In a palletizing arm that keeps its load level by rods, this lever links the two rods at the elbow, swinging freely on a fixed stub shaft. In mm from the elbow axis, x rearward and z up, with y along the axis from the arm's datum plane, the front rod's ball is at (−120, 108) on y 124, held by an M12 stud 22 across, and the rear one's at (182, 75) on y 168, on an M12 pin with a ball 16 wide and a 2.5 washer. The shaft carries two 32004 taper bearings, cups 42 across with their backs at y 205 and 215, a 28 × 42 × 7 seal on the near side and a nut under a cap, with four M4 screws on a circle of 57, on the far side; the upper arm's round end, 60 in radius, turns below y 180, the rods load it with up to 2.1 kN in front and 2.7 kN behind, and 300 a year go into dusty halls.

The front rod runs 66 mm beside the lever's plate, so its 2.1 kN twists the plate with 139 Nm. Aluminium would twist more than twice as far and tilt the load with it. Ductile iron is stiff and tough, and sand casting forms plate, hub and bosses in one pour without a core. With sharp corners where hub and bosses meet the plate, a casting can tear there as it cools or crack under load, so they have a 3 mm radius. The plate reaches 4 mm beyond hub and bosses, so that the radius runs all the way round them.

The plate is 14 mm thick and starts at y 183, clear of the arm that turns beneath. A window takes out the middle and leaves a frame between the three joints.

The hub is 50 mm long. A 10 mm shoulder, bored to 35 mm, separates the cups. The seats are 0.04 mm under the cups' size for a press fit. The near seat is 23 mm deep, so the seal fits in front of its bearing. Four M4 threads hold the cap.

The front boss reaches back to y 162 to shorten the stud. Its thread is 27 mm deep.

The part in FreeCAD (millimetres):

```python
"""Bell crank."""

import FreeCAD as App
import Part
from FreeCAD import Vector
import math

REAR_PIN, FRONT_PIN = (182, 75), (-120, 108)  # the crank's pins from the elbow axis, as (x, z)
REAR_ROD_Y = 168
STOCK = 2.5
LEAD_IN = 0.5
PITCH = {3: 0.5, 4: 0.7, 5: 0.8, 6: 1, 8: 1.25, 10: 1.5, 12: 1.75, 16: 2}
TAP_DRILL = {3: 2.5, 4: 3.3, 5: 4.2, 6: 5, 8: 6.8, 10: 8.5, 12: 10.2, 16: 14}
DRILL_POINT = 140
PIN_BOSS_R = 18
BEARING = (20, 42, 15)
SHOULDER_W = 10
SHOULDER_D = 35
CUP_SEAT = BEARING[1] - 0.04
CRANK_Y, CRANK_T, CRANK_HUB_R, CRANK_HUB_Y = 183, 14, 35, (182, 232)
CRANK_FRONT_Y, CRANK_SHOULDER_Y = 162, 205
ROOT_R, ROOT_RIM = 3, 4  # the radius where hub and bosses meet the plate, and how far the plate reaches beyond them to carry it
CAP_CIRCLE = 57
BALL_W = 16
PIN_THREAD = 23
PIN_WASHER = (13, 24, 2.5)  # ISO 7089 M12, between each ball of the rear rod and its boss, so that the eye's shank swings clear


def polar(radius, angle):
    return radius * math.cos(math.radians(angle)), radius * math.sin(math.radians(angle))


def circle_of(diameter, count, start=0):
    return [polar(diameter / 2, start + 360 * k / count) for k in range(count)]


def outline(corners, grow=0):
    """A wire in XY through corners (u, v), or (u, v, radius) where a corner is rounded; grow widens a fully rounded one."""
    points, runs = [Vector(c[0], c[1], 0) for c in corners], []
    for k, here in enumerate(points):
        a = (points[k - 1] - here).normalize()
        b = (points[(k + 1) % len(points)] - here).normalize()
        radius, half = corners[k][2] if len(corners[k]) > 2 else 0, a.getAngle(b) / 2
        if not radius:
            runs.append((here, here, here))
            continue
        reach = radius / math.tan(half)
        inward = (a + b).normalize()
        centre = here + inward * (radius / math.sin(half))
        run = (here + a * reach, centre - inward * radius, here + b * reach)
        runs.append([centre + (p - centre) * ((radius + grow) / radius) for p in run])
    edges = []
    for run, following in zip(runs, runs[1:] + runs[:1]):
        if (run[0] - run[2]).Length > 1e-6:
            edges.append(Part.Arc(*run).toShape())
        edges.append(Part.makeLine(run[2], following[0]))
    return Part.Wire(edges)


def turned(profile, x=0, z=0):
    """Revolves corners (radius, y) about the line along y through (x, z)."""
    solid = Part.Face(outline(profile)).revolve(Vector(0, 0, 0), Vector(0, 1, 0), 360)
    return solid.translated(Vector(x, 0, z))


def meeting(a, from_a, b, from_b):
    """The point at these distances from a and b, to the left of the way from a to b."""
    way = b - a
    along = (way.Length**2 + from_a**2 - from_b**2) / (2 * way.Length)
    way.normalize()
    return a + way * along + Vector(-way.z, 0, way.x) * math.sqrt(from_a**2 - along**2)


def plate_outline(y, inset=0):
    """The plate with its rims at y, drawn in by inset."""
    hub, front, rear = [Vector(x, y, z) for x, z in ((0, 0), FRONT_PIN, REAR_PIN)]
    hub_r, front_r, rear_r = [r + ROOT_RIM for r in (CRANK_HUB_R, PIN_BOSS_R, PIN_BOSS_R - 1)]
    right = Part.Arc(Vector(178, y, 59), Vector(100, y, 40), Vector(22, y, -12)).toShape().Curve
    left = Part.Arc(Vector(-28, y, -6), Vector(-66, y, 54), Vector(-126, y, 94)).toShape().Curve
    start = Vector(184, y, 87)
    way = (Vector(-118, y, 119.5) - start).normalize()
    up = Vector(way.z, 0, -way.x)

    def above_edge(centre, radius, side):
        rise = ROOT_R - (centre - start).dot(up)
        return centre + up * rise + way * (side * math.sqrt((radius + ROOT_R)**2 - rise**2))

    # hollow arcs have a negative radius; None is the straight upper edge
    spans = [(hub, hub_r), (right.Center, -right.Radius), (rear, rear_r), None, (front, front_r), (left.Center, -left.Radius)]
    # centres of the radii in the inside corners between rims and plate, each after its span
    corners = [
        meeting(hub, hub_r + ROOT_R, right.Center, right.Radius - ROOT_R),
        meeting(right.Center, right.Radius - ROOT_R, rear, rear_r + ROOT_R),
        above_edge(rear, rear_r, 1),
        above_edge(front, front_r, -1),
        meeting(front, front_r + ROOT_R, left.Center, left.Radius - ROOT_R),
        meeting(left.Center, left.Radius - ROOT_R, hub, hub_r + ROOT_R),
    ]

    def touch(span, corner):
        if span is None:
            return corner - up * (ROOT_R + inset)
        return span[0] + (corner - span[0]).normalize() * abs(span[1] - inset)

    def arc(centre, radius, a, b):
        chord = b - a
        middle = centre + Vector(chord.z, 0, -chord.x).normalize() * radius
        return Part.Arc(a, middle, b).toShape()

    ends = [(touch(span, corners[k - 1]), touch(span, corners[k])) for k, span in enumerate(spans)]
    edges = []
    for k, span in enumerate(spans):
        a, b = ends[k]
        edges.append(arc(span[0], span[1] - inset, a, b) if span else Part.makeLine(a, b))
        edges.append(arc(corners[k], -ROOT_R - inset, b, ends[(k + 1) % len(ends)][0]))
    return Part.Wire(edges)


def window_outline(y, grow=0):
    wire = outline([(-77, 91, 5), (127, 70, 5), (34, 39, 20), (-20, 39, 20)], grow)
    return wire.rotated(Vector(0, 0, 0), Vector(1, 0, 0), 90).translated(Vector(0, y, 0))


def seat(y, way, diameter, depth):
    """A bore with a lead-in, sunk from y along way."""
    r, at, into = diameter / 2, Vector(0, y, 0), Vector(0, way, 0)
    return Part.makeCylinder(r, depth, at, into).fuse(Part.makeCone(r + LEAD_IN, r, LEAD_IN, at, into))


def faced(x, y, z, way, diameter, above=6):
    """The stock on a round face, which lies from y along way."""
    return Part.makeCylinder(diameter / 2, above, Vector(x, y, z), Vector(0, way, 0))


def tapped(x, y, z, way, d, depth):
    """A tapped hole with its drill point, sunk from y along way."""
    at, into = Vector(x, y, z), Vector(0, way, 0)
    pilot, deep = TAP_DRILL[d], depth + 2 * PITCH[d]
    tip = pilot / 2 / math.tan(math.radians(DRILL_POINT / 2))
    return Part.makeCylinder(d / 2, depth, at, into).multiFuse([
        Part.makeCylinder(pilot / 2, deep, at, into),
        Part.makeCone(pilot / 2, 0, tip, at + into * deep, into),
    ])


CRANK_REAR_Y = REAR_ROD_Y + BALL_W / 2 + PIN_WASHER[2]
CAP_SCREWS = circle_of(CAP_CIRCLE, 4, 45)


def crank_body():
    middle, top, back = CRANK_Y + CRANK_T / 2, CRANK_Y + CRANK_T, CRANK_Y + CRANK_T + 2
    foot = ROOT_R + 0.2  # the radius ends inside this, and the plate's drafted rim lies outside it
    slope = math.tan(math.radians(3))
    inset = CRANK_T / 2 * slope
    plate = Part.makeLoft([plate_outline(CRANK_Y, inset), plate_outline(middle), plate_outline(top, inset)], True, True)
    grow = CRANK_T * slope
    window = Part.makeLoft([window_outline(middle - CRANK_T, grow), window_outline(middle), window_outline(middle + CRANK_T, grow)], True, True)
    bosses = []
    for (x, z), start, r in ((FRONT_PIN, CRANK_FRONT_Y, PIN_BOSS_R), (REAR_PIN, CRANK_REAR_Y, PIN_BOSS_R - 1)):
        bosses.append(turned([(0, start - STOCK), (r - 0.8, start - STOCK), (r, CRANK_Y, ROOT_R), (r + foot, CRANK_Y), (r + foot, top),
                              (r + 1.5, top, ROOT_R), (r - 0.5, back, 1.5), (0, back)], x, z))
    near, far = CRANK_HUB_Y[0] - STOCK, CRANK_HUB_Y[1] + STOCK
    hub = turned([(0, near), (CRANK_HUB_R - 0.3, near), (CRANK_HUB_R, CRANK_Y, ROOT_R), (CRANK_HUB_R + foot, CRANK_Y), (CRANK_HUB_R + foot, top),
                  (CRANK_HUB_R, top, ROOT_R), (CRANK_HUB_R - 1, far), (0, far)])
    return plate.cut(window).multiFuse(bosses + [hub]).removeSplitter()


def make_bell_crank():
    near, far = CRANK_HUB_Y
    crank = crank_body()
    tools = []
    for y, way, depth in ((near, 1, CRANK_SHOULDER_Y - near), (far, -1, far - CRANK_SHOULDER_Y - SHOULDER_W)):
        tools.append(faced(0, y, 0, -way, 2 * CRANK_HUB_R + 2))
        tools.append(seat(y, way, CUP_SEAT, depth))
    tools.append(Part.makeCylinder(SHOULDER_D / 2, far - near, Vector(0, near, 0), Vector(0, 1, 0)))
    for (x, z), y, depth in ((FRONT_PIN, CRANK_FRONT_Y, PIN_THREAD + 4), (REAR_PIN, CRANK_REAR_Y, PIN_THREAD + 2)):
        tools.append(faced(x, y, z, -1, 2 * PIN_BOSS_R + 2))
        tools.append(tapped(x, y, z, 1, 12, depth))
    for x, z in CAP_SCREWS:
        tools.append(tapped(x, far, z, -1, 4, 11))
    for tool in tools:
        crank = crank.cut(tool)
    return crank.removeSplitter()


result = make_bell_crank()
Part.show(result)
```
